We need a disposable tray that carries one tissue sample through processing and then backs its wax block; 5 million a year.

Datum: centre of the underside, y rearward, z up.
- Outline 40 x 28 mm, flat rim at z 6.
- Front end: 45° writing face, 22 x 5 mm flat, under a 50 N thumb.
- Steel lid on the rim. Tongue 12.5 mm wide, heel at y -13.7, top at z 4.5, reaching 1.5 mm forward. Rear clip 13.5 mm wide, nose at y 19.6, z 4.9, pressing inward with 6 N; it must release at 12 to 20 N.
- Plain clamp jaws, reaching 5 to 6 mm down from the rim plane, squeeze the length with 50 N.
- Sample room 28 x 23 x 4 mm. Floor at least 18% open, holding back 3 mm pieces.

It must sink in formalin, ethanol, xylene and molten wax, up to 70 °C.

Sinking in all four liquids, and surviving xylene, points to acetal at 1.41 g/cm³. At this volume it is injection moulded, and every feature is shaped for a straight pull without slides.

The outside is widest at the foot, by 0.5° of draft, so both jaws touch at one height. The 45° face stops above a 1.5 mm upright toe, which gives the front jaw its seat.

A 13 x 1.1 mm slot takes the tongue, which hooks under a level land at z 4.5. The nose below is hollow, so steel from underneath can form that land. At the rear, a 14 mm recess rises from the underside to a ledge sloped at 30°. With friction at 0.2 the clip lets go at 6 N x tan(71.3°) = 17.7 N. The wall thickens inward to keep 0.8 mm behind the recess.

Thirty-four holes of 2.5 mm open 20.5% of the floor. The solid middle place takes the gate.

The model, in CadQuery:

```python
"""Cassette base."""

from math import radians, tan
import cadquery as cq

LENGTH, WIDTH, HEIGHT = 40, 28, 6
WALL, FLOOR = 0.9, 1
DRAFT, SHUT_OFF_DRAFT = 1, 3
OUTER_DRAFT = 0.5  # widest at the foot, so that the clamp's jaws bear on toe and rear wall at one height
CORNER_R, RIM_R, EDGE_R, WELL_R, ROOT_R = 1.5, 0.4, 0.3, 0.4, 0.25
DECK = 2.7  # level strip between the well and the writing face
SLOPE_RUN, SLOPE_ANGLE = 4.5, 45
NOSE_WALL = 1.1  # writing wall and toe, over one hollow that vents and drains through the lid slot
SLOT_W, SLOT_GAP, SLOT_R = 13, 1.1, 0.2
SLOT_END_R = 0.5  # under its mouth the slot has round ends, which ease the stress in the deck
DECK_T = 1.5  # leaves a level land in front of the slot for the tongue to hook under
RECESS_W, LEDGE, LEDGE_DROP = 14, 0.4, 1.1  # the rear wall is flush on both sides of the clip's recess
LEDGE_ANGLE = 30  # the ledge slopes, so that a pull on the lid lets the clip go
SWELL, SWELL_DROP = 0.3, 1  # the rear wall thickens inward, so that 0.8 is left at the recess
HOLE_D, HOLE_PITCH, HOLE_DRAFT = 2.5, 4, 2
COLUMNS, ROWS, GRID_Y = 5, 7, 3.4
GATE_PAD_D, GATE_PAD_H, GATE_TAPER = 3.7, 0.2, 60
DIMPLE_D = 2.4
EJECTOR_D, EJECTOR_DEPTH, EJECTOR_PITCH = 2.4, 0.1, (22.4, 13.6)
LEAN = HEIGHT * tan(radians(OUTER_DRAFT))
FRONT, REAR = -LENGTH / 2, LENGTH / 2 - LEAN  # at the foot, at the rim
DECK_FRONT = FRONT + SLOPE_RUN
WELL_W, WELL_FRONT = WIDTH - 2 * (LEAN + WALL), DECK_FRONT + DECK
SLOT_REAR = WELL_FRONT - WALL
SLOT_FRONT = SLOT_REAR - SLOT_GAP
NOTCH_Z = HEIGHT - WALL
SLOPE = cq.Plane.XY(origin=(0, DECK_FRONT, HEIGHT)).rotated((SLOPE_ANGLE, 0, 0))


def outline(width, front, rear, radius):
    """A rectangle on the centre line from front to rear, with rounded corners."""
    return (
        cq.Sketch()
        .push([(0, (front + rear) / 2)])
        .rect(width, rear - front)
        .reset()
        .vertices()
        .fillet(radius)
    )


def flared(sketch, start, end, angle):
    """A block that widens by the draft angle from one height to another."""
    return cq.Workplane(origin=(0, 0, start)).placeSketch(sketch).extrude(end - start, taper=-angle)


def beyond(plane, offset=0):
    """A block that covers all on the upper side of a plane."""
    return cq.Workplane(plane).workplane(offset=offset).rect(3 * LENGTH, 3 * LENGTH).extrude(LENGTH)


def outer_body():
    """The cassette's outside, with the writing face and its toe."""
    return (
        cq.Workplane()
        .rect(WIDTH, LENGTH)
        .extrude(HEIGHT, taper=OUTER_DRAFT)
        .cut(beyond(SLOPE))
        .edges()
        .filter(lambda e: e.BoundingBox().zlen > 0.1)
        .fillet(CORNER_R)
        .faces(">Z")
        .edges()
        .fillet(RIM_R)
        .faces("<Z")
        .edges()
        .fillet(EDGE_R)
        .edges(cq.selectors.NearestToPointSelector((0, FRONT, HEIGHT - SLOPE_RUN)))
        .fillet(EDGE_R)
    )


def well():
    """The sample's room, with all else that is open from above."""
    sections = []
    for depth, swell in ((0, 0), (SWELL_DROP, SWELL), (HEIGHT - FLOOR, SWELL)):
        lean = depth * tan(radians(DRAFT))
        section = outline(WELL_W - 2 * lean, WELL_FRONT + lean, REAR - WALL - swell - lean, WELL_R)
        sections.append(section.moved(cq.Location((0, 0, HEIGHT - depth))))
    room = cq.Workplane().placeSketch(*sections).loft(ruled=True).faces("<Z").edges().fillet(ROOT_R)

    # Notch in the deck: it lowers the inner wall, and is the mouth of the lid slot
    room = room.union(flared(outline(SLOT_W, SLOT_FRONT, 0, SLOT_R), NOTCH_Z, HEIGHT, DRAFT))

    # Tapered flow holes; the middle of the grid stays solid for the gate
    grid = [
        (i * HOLE_PITCH, j * HOLE_PITCH)
        for i in range(-(COLUMNS // 2), COLUMNS // 2 + 1)
        for j in range(-(ROWS // 2), ROWS // 2 + 1)
        if i or j
    ]
    holes = (
        cq.Workplane(origin=(0, GRID_Y, 0))
        .pushPoints(grid)
        .circle(HOLE_D / 2)
        .extrude(FLOOR, taper=-HOLE_DRAFT)
    )

    # Gate pad and six ejector marks
    floor = cq.Plane.XY(origin=(0, GRID_Y, FLOOR))
    pad = cq.Workplane(floor).circle(GATE_PAD_D / 2).extrude(GATE_PAD_H, taper=GATE_TAPER)
    marks = cq.Workplane(floor).rarray(*EJECTOR_PITCH, 2, 3).circle(EJECTOR_D / 2).extrude(-EJECTOR_DEPTH)
    return room.union(holes).cut(pad).union(marks)


def underside():
    """The nose's hollow, the lid slot above it and the gate's dimple, all open from below."""
    front, rear = FRONT + NOSE_WALL, SLOT_REAR + NOTCH_Z * tan(radians(OUTER_DRAFT))
    hollow = (
        cq.Workplane(origin=(0, (front + rear) / 2, 0))
        .rect(WIDTH - 2 * WALL, rear - front)
        .extrude(HEIGHT - DECK_T, taper=OUTER_DRAFT)
        .cut(beyond(SLOPE, -NOSE_WALL))
        .edges("not <Z")
        .fillet(ROOT_R)
    )

    # Lid slot, up to the notch; the tongue's heel bears on the inner wall here
    slot = flared(outline(SLOT_W + 2 * SLOT_END_R, SLOT_FRONT, SLOT_REAR, SLOT_END_R), NOTCH_Z, 0, OUTER_DRAFT)

    # Dimple, which keeps the gate's scar off the bench
    dimple = cq.Workplane(origin=(0, GRID_Y, 0)).circle(DIMPLE_D / 2).extrude(GATE_PAD_H, taper=GATE_TAPER)
    return hollow.union(slot).union(dimple)


def clip_recess():
    """Room for the lid's clip, from the underside up to the sloped ledge."""
    root = cq.Plane.XY(origin=(0, REAR - LEDGE, HEIGHT - LEDGE_DROP))
    return (
        flared(outline(RECESS_W, 0, REAR + HEIGHT, CORNER_R), root.origin.z + LEDGE, 0, SHUT_OFF_DRAFT)
        .cut(beyond(root.rotated((90 - OUTER_DRAFT, 0, 0))))
        .cut(beyond(root.rotated((LEDGE_ANGLE, 0, 0))))
        .edges("not <Z")
        .fillet(ROOT_R)
    )


result = outer_body().cut(well()).cut(underside()).cut(clip_recess())
```
